The rear body of a toy dog closes with a top shell over its stretch drive. 100,000 a year.

Datum: the floor midway between the rear hips; y rearward, z up.

- Lower shell: seam at z 52, rising to 67 at the rear. Four 2.6 × 10 mm screws come from below at x ±28.2, y −25, z 58 and x ±23, y 25, z 68, through wells with 4.2 mm centring recesses.
- Legs: oblong bosses, 17 long and 6.2 high, centred on the seam at y 0. Leg plates stand at x ±37.9.
- Bellows: a 52 mm cuff, centred at z 52, enters at y −44; its ring's flange, 57 mm across, lies at y −41.4 to −39.9 and needs holding at the top, and keying by the 1.8 mm notch there.
- Drive case: rises to z 91 at y −12 and is down to z 86 at y 12; hold it down at y −28, z 83 and y 20, z 84.5.
- Tail: shoulder at y 12.5, z 93, with an 8 mm neck with flats 7 apart. It leans back 28 degrees; its screw has a 9.4 mm head and comes from inside along that lean, to bear at y 11.5, z 89.2. Pull: 90 N.

Legs, bellows and drive meet the lower shell first, so the top has to close over all three in one move. It is an ABS moulding with a 1.8 mm wall, thinned to 1.4 mm on the back, drawn straight up.

The openings for the hips and the cuff are only half in this shell. The hips' end faces lean 4 degrees, and the cuff's half-round widens toward the seam, so the mould shuts on them without slides. The flanks are flat at 37.8 mm, just inside the leg plates, and lean in above.

Four posts, 5.2 mm at the tip, take the screws. A 4 mm spigot on each enters the well's recess and lines up the seam. Two cross ribs end 0.1 mm above the drive case and keep it down. Two more ribs hold and key the cuff ring.

The tail's neck sits in a 10.8 mm boss with matching flats. The boss's underside is cut square to the tail, so the leaning screw's head bears flat. A shallow 0.4 mm crease shapes the back: all above it lies that much lower outside, and the inside does not follow.

CAD program (FreeCAD, mm):

```python
"""Upper rump."""

import math
import FreeCAD as App
import Part
from FreeCAD import Vector

WALL = 1.8  # body shells
THIN = 1.5  # limbs, gear cases and ribs
DRAFT, PIN_DRAFT = 0.7, 0.6  # ribs, posts and pockets; holes
SHELL_DRAFT = 1.2
SHUT_DRAFT = 4  # openings in a side wall, where the mould's halves shut on each other
INSIDE_R = 0.8
PILOT = 2.1  # for 2.6 tapping screws
POST = 5.2
SPIGOT_D, SPIGOT_H = 4.0, 0.9  # a post's end nests in the well that it meets
KEY_BOSS = (17, 6.2)  # oblong boss of a leg or an ear, caught in a seam: along the seam, across it
PLAY = 0.1
SPINE_Z = 52  # axis of the bellows, and the seam of chest and rump
# control rows of y, half width, bottom, top, height of the widest line, roundness above and below it
RUMP = ((-44, 32, 20, 84, 52, 2, 2), (-31, 34, 22, 89, 52, 2, 2.2), (-14, 39, 23, 97, 52, 2.3, 2.6), (6, 41, 24, 99, 52, 2.4, 2.7),
        (25, 38, 28, 94, 52, 2.4, 2.7), (36, 22, 43, 80, 66, 2.4, 2.6), (36, 0, 67, 67, 67, 2.3, 2.4))
FLANK_X, FLANK_KNEE, FLANK_LEAN = 37.8, 58, 10  # the flat behind each leg leans in above the knee
CREASE = 0.4  # bib and back lie this far below the flanks
RUMP_CREASE = ((-46, 67.5), (-25, 76), (-3, 82), (12, 78.5), (24, 72), (38, 71))  # y, z
RUMP_JOINTS = (Vector(28.2, -25, 58), Vector(-28.2, -25, 58), Vector(23, 25, 68), Vector(-23, 25, 68))
SEAM_LAND = (31, 27, 61, 66)  # blunts the rim where the rump's seam rises: from y, half width, z at its ends and in the middle
INNER_LAND_DROP = 1.2  # the land on the upper rump's inner edge lies this much lower
TAIL_Y, TAIL_SEAT, TAIL_NECK = 12.5, 93, 8
TAIL_HALF = 5.2  # half width of the tail at its seat
TAIL_LEAN = 28
TAIL_SCREW_Z = 2.5  # where the head of the tail's screw bears, along the tail's own axis
TAIL_BOSS_D, TAIL_BOSS_L = 10.8, 8  # round the tail's neck, under the seat
BELLOWS_WALL = 0.5
CUFF_R = 26
CUFF_L = WALL + 0.3
RING_NOTCH = 1.8
STRETCH_PADS = ((-28, 83), (20, 84.5))  # the rump's ribs bear on these
END_Y = RUMP[0][0]  # where the shell meets the bellows
UP = Vector(0, 0, 1)
DOWN = Vector(0, 0, -1)


def blend(rows, t):
    """The row at t (0 to 1) on the smooth curve that the control rows span."""
    spans = len(rows) - 3
    knots, k = [0, 0, 0, *range(spans + 1), spans, spans, spans], min(int(t * spans), spans - 1)
    points = list(rows[k:k + 4])
    for level in (1, 2, 3):
        for j in range(3, level - 1, -1):
            share = (t * spans - knots[k + j]) / (knots[k + j + 4 - level] - knots[k + j])
            points[j] = [a + (b - a) * share for a, b in zip(points[j - 1], points[j])]
    return points[3]


def running_total(steps):
    run = [0.0]
    for step in steps:
        run.append(run[-1] + step)
    return run


def reached(run, place):
    """How many values of a rising list lie at or below a place."""
    return sum(1 for value in run if value <= place)


def read_off(curve, place):
    """The value of a curve of (place, value) at a place."""
    k = min(max(sum(1 for point in curve if point[0] < place), 1), len(curve) - 1)
    (a, p), (b, q) = curve[k - 1], curve[k]
    return p + (q - p) * (place - a) / (b - a)


def stations(rows, wall=0.0, open_ends=False, count=24):
    """Evenly spaced sections (y, half width, z0, z1, mid, n above, n below) of a body, a wall inside its skin."""
    fine = [blend(rows, k / 800) for k in range(801)]
    run = running_total(math.hypot(b[0] - a[0], max(abs(b[i] - a[i]) for i in range(1, 4))) for a, b in zip(fine, fine[1:]))
    tips = [end[1] == 0 for end in (rows[0], rows[-1])]
    first, last = 1.6 * tips[0], run[-1] - 1.6 * tips[1]
    chosen = [list(fine[min(reached(run, first + (last - first) * k / (count - 1) - 1e-9), 800)]) for k in range(count)]
    if not wall:
        return chosen
    start, end = [-1 if open_ends and not tip else wall for tip in tips]
    y0, y1 = rows[0][0], rows[-1][0]
    for row in chosen:
        row[0] = y0 + start + (row[0] - y0) * (y1 - y0 - start - end) / (y1 - y0)
    for i, way in ((1, 1), (2, -1), (3, 1)):
        curve = []
        for a, b, c in zip([fine[0], *fine], fine, [*fine[1:], fine[-1]]):
            step = math.hypot(c[0] - a[0], c[i] - a[i])
            point = (b[0] + way * wall * (c[i] - a[i]) / step, b[i] - way * wall * (c[0] - a[0]) / step)
            if not curve or point[0] > curve[-1][0]:
                curve.append(point)
        for row in chosen:
            row[i] = read_off(curve, row[0])
    return chosen


def spline_poles(points, start, end):
    """Poles of the cubic spline through points at the parameters 0, 1, 2..., with the given end derivatives."""
    second, last_but_one = points[0] + start / 3, points[-1] - end / 3
    right = [p * 12 for p in points[1:-1]]
    right[0] = right[0] - second * 3
    right[-1] = right[-1] - last_but_one * 3
    n = len(right)
    diagonal = [7.0] + [8.0] * (n - 2) + [7.0]
    for k in range(1, n):
        share = 2 / diagonal[k - 1]
        diagonal[k] -= 2 * share
        right[k] = right[k] - right[k - 1] * share
    inner = [right[-1] / diagonal[-1]]  # from the last to the first
    for k in range(n - 2, -1, -1):
        inner.append((right[k] - inner[-1] * 2) / diagonal[k])
    return [points[0], second, *inner[::-1], last_but_one, points[-1]]


def section(y, half, z0, z1, mid, above, below, slope, upper):
    """The outline across Y at y: half to each side at height mid, z0 to z1 high. Both halves lean in from mid by slope, the draft."""
    edges = []
    for way, high, power in ((1, z1 - mid, above), (-1, z0 - mid, below)):
        if upper and way < 0:
            edges.append(Part.LineSegment(Vector(-half, y, mid), Vector(half, y, mid)).toShape())
            continue
        lean = min(slope * abs(high), 0.6 * half)
        turns = [k * math.pi / 200 for k in range(201)]
        rise = [abs(math.sin(t)) ** (2 / power) if 0 < k < 200 else 0 for k, t in enumerate(turns)]
        fine = [Vector((half - lean * r) * math.copysign(abs(math.cos(t)) ** (2 / power), math.cos(t)), y, mid + high * r) for t, r in zip(turns, rise)]
        run = running_total((b - a).Length for a, b in zip(fine, fine[1:]))
        points = [fine[0]]
        for k in range(1, 12):
            s = run[-1] * k / 12
            i = reached(run, s) - 1
            points.append(fine[i] + (fine[i + 1] - fine[i]) * ((s - run[i]) / (run[i + 1] - run[i])))
        points.append(fine[-1])
        pace = run[-1] / 12 / math.hypot(lean, high)
        poles = spline_poles(points, Vector(-lean, 0, high) * pace, Vector(-lean, 0, -high) * pace)
        curve = Part.BSplineCurve()
        curve.buildFromPolesMultsKnots(poles[::way], [4] + [1] * 11 + [4], [float(k) for k in range(13)], False, 3)
        edges.append(curve.toShape())
    return Part.Wire(edges)


def trunk(wall=0.0, upper=True, open_end=False):
    """The body of the rump, with an end wall toward the bellows. upper: only what lies above the widest line; a room then reaches a little past it."""
    rows = stations(RUMP, wall, open_end)
    if upper and wall:
        seam = [(r[0], r[4]) for r in stations(RUMP)]
        for r in rows:
            r[4] = min(r[4], read_off(seam, r[0])) - 0.5
    near = zip([rows[0], *rows], [*rows[1:], rows[-1]])
    steep = [min(math.hypot(1, (b[1] - a[1]) / (b[0] - a[0])), 4) for a, b in near]
    wires = [section(*r, math.tan(math.radians(SHELL_DRAFT)) * s, upper) for r, s in zip(rows, steep)]
    return Part.makeLoft(wires, True, False, False, 8)


def peg(at, way, d, length, draft=DRAFT):
    """A round post or hole, d across at its start, that grows along way by the draft."""
    if not draft:
        return Part.makeCylinder(d / 2, length, at, way)
    return Part.makeCone(d / 2, d / 2 + length * math.tan(math.radians(draft)), length, at, way)


def slab(at, way, wide, high, length, draft=DRAFT):
    """A rib or pocket, wide along X by high along Y at its start, that grows up or down by the draft."""
    grown = length * math.tan(math.radians(draft))
    x, y = wide / 2, high / 2
    block = Part.makeWedge(-x, 0, -y, -y - grown, -x - grown, x, length, y, y + grown, x + grown)
    block.Placement = App.Placement(at, App.Rotation(Vector(0, 1, 0), way))
    return block


def post(at, way, length=32):
    """A screw post, from its tip toward the wall that carries it."""
    return peg(at, way, POST, length).cut(peg(at, way, PILOT, length, -PIN_DRAFT))


def spigot(at, way):
    return peg(at, way, SPIGOT_D, SPIGOT_H, -5).cut(peg(at, way, PILOT, SPIGOT_H, 0))


def clipped(features, body):
    """What lies of each feature inside a body."""
    return [solid for feature in features for solid in feature.common(body).Solids]


def half_space(at, normal):
    """All that lies on the side of a plane to which its normal points."""
    box = Part.makeBox(400, 400, 200, Vector(-200, -200, 0))
    return box.transformed(App.Placement(at, App.Rotation(UP, normal)).toMatrix())


def tilted(main, lean, angle):
    """A direction turned from main toward lean."""
    return main * math.cos(math.radians(angle)) + lean * math.sin(math.radians(angle))


def flats(wall=0.0):
    """What the flats behind the legs and the draft of the end wall take off a shell."""
    cuts = [half_space(Vector(0, END_Y + wall + 0.02, SPINE_Z), tilted(Vector(0, -1, 0), UP, 0.55))]
    for way in (1, -1):
        out = Vector(way, 0, 0)
        cuts.append(half_space(Vector(way * (FLANK_X - wall), 0, SPINE_Z), tilted(out, UP, DRAFT)))
        cuts.append(half_space(Vector(way * (FLANK_X - wall), 0, FLANK_KNEE), tilted(out, UP, FLANK_LEAN)))
    return cuts


def panel():
    """What lies above the shell's crease."""
    line = [Vector(-50, y, z) for y, z in RUMP_CREASE]
    crease = Part.BSplineCurve()
    crease.interpolate(line)
    rest = Part.makePolygon([line[-1], Vector(-50, line[-1].y, 110), Vector(-50, -50, 110), Vector(-50, -50, line[0].z), line[0]])
    return Part.Face(Part.Wire([crease.toShape(), *rest.Edges])).extrude(Vector(100, 0, 0))


def shell_body(wall=0.0):
    """The upper half of the rump as a solid, or the room a wall inside it."""
    solid = trunk(wall)
    if not wall:
        solid = solid.cut(panel().cut(trunk(CREASE, True, True)))
    for cut in flats(wall):
        solid = solid.cut(cut)
    if wall:
        end_wall = min(solid.Faces, key=lambda face: face.CenterOfMass.y)
        solid = solid.makeFillet(INSIDE_R, [edge for edge in end_wall.Edges if edge.CenterOfMass.z > SPINE_Z])
    return solid


def seam_notches():
    """The seam's openings for the cuff and the hips."""
    cuff = peg(Vector(0, END_Y - 3, SPINE_Z), Vector(0, 1, 0), 2 * CUFF_R + PLAY, WALL + 3.5, 0)
    cuff = cuff.cut(half_space(Vector(0, END_Y - 2, SPINE_Z), tilted(Vector(0, -1, 0), UP, SHUT_DRAFT)))
    hips = [slab(Vector(x, 0, SPINE_Z + KEY_BOSS[1] / 2 + PLAY), DOWN, 8, KEY_BOSS[0] + 2 * PLAY, 5, SHUT_DRAFT) for x in (FLANK_X, -FLANK_X)]
    return [cuff, *hips]


def cuff_ribs():
    """One keeps the cuff ring against the end wall; the other enters its notch, and keeps it from turning."""
    flange = END_Y + CUFF_L + BELLOWS_WALL
    return [slab(Vector(0, flange + THIN + 1, SPINE_Z + CUFF_R - 1), UP, 14, 1.4, 14),
            slab(Vector(0, flange + THIN + 0.1, SPINE_Z + CUFF_R + 0.6), UP, RING_NOTCH - 0.4, 2 * THIN - 0.2, 14)]


def tail_recess():
    return peg(Vector(0, TAIL_Y, TAIL_SEAT), UP, 2 * TAIL_HALF + 1.6, 8, 24)


def seam_land():
    """What lies under the land on the upper rump's rim, below the tail."""
    front, half, low, top = SEAM_LAND
    left, right = Vector(-half, front, low), Vector(half, front, low)
    arc = Part.Arc(left, Vector(0, front, top), right).toShape()
    rest = Part.makePolygon([right, Vector(half + 6, front, low - 6), Vector(-half - 6, front, low - 6), left])
    return Part.Face(Part.Wire([arc, *rest.Edges])).extrude(Vector(0, 30, 0))


def tail_neck(margin=0.0, draft=0.0):
    """A stub with two flats, which keys the tail in the rump."""
    seat = Vector(0, TAIL_Y, TAIL_SEAT)
    stub = peg(seat, DOWN, TAIL_NECK + 2 * margin, TAIL_BOSS_L, draft)
    return stub.common(slab(seat, DOWN, TAIL_NECK - 1 + 2 * margin, 2 * TAIL_NECK, TAIL_BOSS_L, draft))


def tail_place():
    """The tail's own frame: Z runs up its hollow."""
    return App.Placement(Vector(0, TAIL_Y - 2.2, TAIL_SEAT - 6), App.Rotation(Vector(1, 0, 0), -TAIL_LEAN))


def under_tail():
    """What lies under the face on which the tail's screw bears, square to the tail."""
    place = tail_place()
    return half_space(place.multVec(Vector(0, 0, TAIL_SCREW_Z)), place.Rotation.multVec(DOWN))


shell = shell_body().cut(shell_body(WALL))
features = [post(at, UP) for at in RUMP_JOINTS]
features += [slab(Vector(0, y, z + PLAY), UP, 10, 1.4, 20) for y, z in STRETCH_PADS]  # hold the stretch case down
features.append(peg(Vector(0, TAIL_Y, TAIL_SEAT - THIN), UP, 2 * TAIL_HALF + 4, 8, 24))
shell = shell.fuse(clipped([*features, *cuff_ribs()], trunk(WALL / 2, False)))
shell = shell.fuse([spigot(at, DOWN) for at in RUMP_JOINTS])
shell = shell.fuse(peg(Vector(0, TAIL_Y, TAIL_SEAT), DOWN, TAIL_BOSS_D, TAIL_BOSS_L, -DRAFT).cut(under_tail())).removeSplitter()
shell = shell.cut(tail_recess())
shell = shell.cut(tail_neck(PLAY, PIN_DRAFT))

lead_in = []  # for the tail's neck
for edge in shell.Edges:
    middle = edge.valueAt((edge.FirstParameter + edge.LastParameter) / 2)
    if abs(middle.z - TAIL_SEAT) < 0.01 and math.hypot(middle.x, middle.y - TAIL_Y) < TAIL_NECK / 2 + 2 * PLAY:
        lead_in.append(edge)
shell = shell.makeChamfer(0.4, lead_in)

for notch in [*seam_notches(), seam_land().translated(Vector(0, 0, -INNER_LAND_DROP))]:
    shell = shell.cut(notch)

result = shell
Part.show(result)
```
